- Ties a sliding carriage to its base during transport, and is stowed on the machine afterwards.
- Datum: the M8 thread in the base's top face; y toward the carriage, z up.
- Carriage: M8 thread in its top face at y 73.25, z 77. The carriage's end face stands at y 51.
- Beside the thread in the base: a magnet track, 13.5 mm away on one side and 50 mm high, and a rail, 37.5 mm away on the other and 31 mm high.
- One screw at each end must be enough, fitted with an ordinary key.
- Load: 0.4 kN along y, which is half of 163 kg at half a g.
- Stowage: a flat tray with two M8 threads 20 mm apart.
- Fitted and removed by hand; it may lie in a damp truck.
- 120 a year.

Two faces 77 mm apart in height and one screw in each call for a Z-shaped strap: laser-cut S235, 6 mm thick and 40 wide, bent twice and zinc plated against the damp truck.

The upright stands with its far face at y 40, which leaves 11 mm to the carriage's end and room for a key at the lower screw. Under 0.4 kN the legs bend with about 0.4 × 77/2 = 15 N·m. The weakest section is across the holes, where 22 mm of width is left: 15,400/132 = 117 MPa, half of the steel's yield.

Each leg has two 9 mm holes, 20 mm apart. For transport the one nearer the magnet track is used, at both ends: the lock's edge then stands 10 mm from the screws, 3.5 mm clear of the track. On the other hole it would stand 30 mm out and run into the track. On the tray both holes of the foot take screws, so the lock cannot swing while the machine works. The bends have an 8 mm inner radius. Sharp laser-cut edges and corners could cut the hands that fit the lock. So the legs' four corners are cut to a 3 mm radius, and the edges are broken by 0.5 mm all round on the flat blank, before bending and plating.

The model, in FreeCAD:

```python
"""Shipping lock. For transport it ties a carriage at mid stroke to its base, one screw in each. At work it is parked on a tray.

The origin is under the foot, midway between its two holes. The upper leg points to -y, so here the carriage lies toward -y."""

import math
import FreeCAD as App
import Part
from FreeCAD import Vector

CLEARANCE = {3: 3.4, 4: 4.5, 5: 5.5, 6: 6.6, 8: 9, 10: 11, 12: 14}  # ISO 273 medium, but 14 instead of 13.5 for M12
LAND_Z = 57
SEAT_Z = 50
GRID = 87.5
BLOCK_H = 60
BLOCK_TOP = SEAT_Z + BLOCK_H
PLATE_T = 24
PLATE_TOP = BLOCK_TOP + PLATE_T
LOCK_W, LOCK_T, LOCK_BEND, LOCK_EDGE, LOCK_SCREWS = 40, 6, 8, 12, 20
LOCK_CORNER = 3  # at the ends of the legs, for the hands
LOCK_Y, LOCK_WEB = 292, 40  # its screw in the base, and from there to its upright


def spaced(count, pitch, middle=0):
    return [middle + (k - (count - 1) / 2) * pitch for k in range(count)]


def grid(xs, ys):
    return [(x, y) for x in xs for y in ys]


def outline(corners):
    """A face in the YZ plane through corners (y, z, radius), counterclockwise."""
    points = [Vector(0, y, z) for y, z, radius in corners]
    ends, arcs = [], []
    for k, corner in enumerate(points):
        radius = corners[k][2]
        if not radius:
            ends.append((corner, corner))
            arcs.append(None)
            continue
        back = (points[k - 1] - corner).normalize()
        ahead = (points[(k + 1) % len(points)] - corner).normalize()
        half = back.getAngle(ahead) / 2
        start = corner + back * (radius / math.tan(half))
        end = corner + ahead * (radius / math.tan(half))
        middle = corner + (back + ahead).normalize() * (radius / math.sin(half) - radius)
        ends.append((start, end))
        arcs.append(Part.Arc(start, middle, end).toShape())
    edges = []
    for k, arc in enumerate(arcs):
        edges.append(Part.LineSegment(ends[k - 1][1], ends[k][0]).toShape())
        if arc:
            edges.append(arc)
    return Part.Face(Part.Wire(edges))


USER_YS = spaced(6, GRID)
LOCK_RISE, LOCK_REACH = PLATE_TOP - LAND_Z, LOCK_Y - USER_YS[-1]
LOCK_SECTION = [(LOCK_EDGE, 0, 0), (LOCK_EDGE, LOCK_T, 0), (LOCK_T - LOCK_WEB, LOCK_T, LOCK_BEND), (LOCK_T - LOCK_WEB, LOCK_RISE + LOCK_T, LOCK_BEND + LOCK_T),
                (-LOCK_REACH - LOCK_EDGE, LOCK_RISE + LOCK_T, 0), (-LOCK_REACH - LOCK_EDGE, LOCK_RISE, 0), (-LOCK_WEB, LOCK_RISE, LOCK_BEND),
                (-LOCK_WEB, 0, LOCK_BEND + LOCK_T)]
LOCK_HOLES = [Vector(x, y, z) for leg_y, z in ((0, 0), (-LOCK_REACH, LOCK_RISE)) for x, y in grid(spaced(2, LOCK_SCREWS), [leg_y])]

# The edges are broken by 0.5 all round on the flat blank; that is not drawn.
section = outline(LOCK_SECTION)
section.translate(Vector(-LOCK_W / 2, 0, 0))
lock = section.extrude(Vector(LOCK_W, 0, 0))

uprights = [e for e in lock.Edges
            if abs(abs(e.CenterOfMass.x) - LOCK_W / 2) < 1e-3
            and min(abs(e.CenterOfMass.y - y) for y in (LOCK_EDGE, -LOCK_REACH - LOCK_EDGE)) < 1e-3]
lock = lock.makeFillet(LOCK_CORNER, uprights)

lock = lock.cut([Part.makeCylinder(CLEARANCE[8] / 2, LOCK_T, base) for base in LOCK_HOLES])

result = lock
Part.show(result)
```
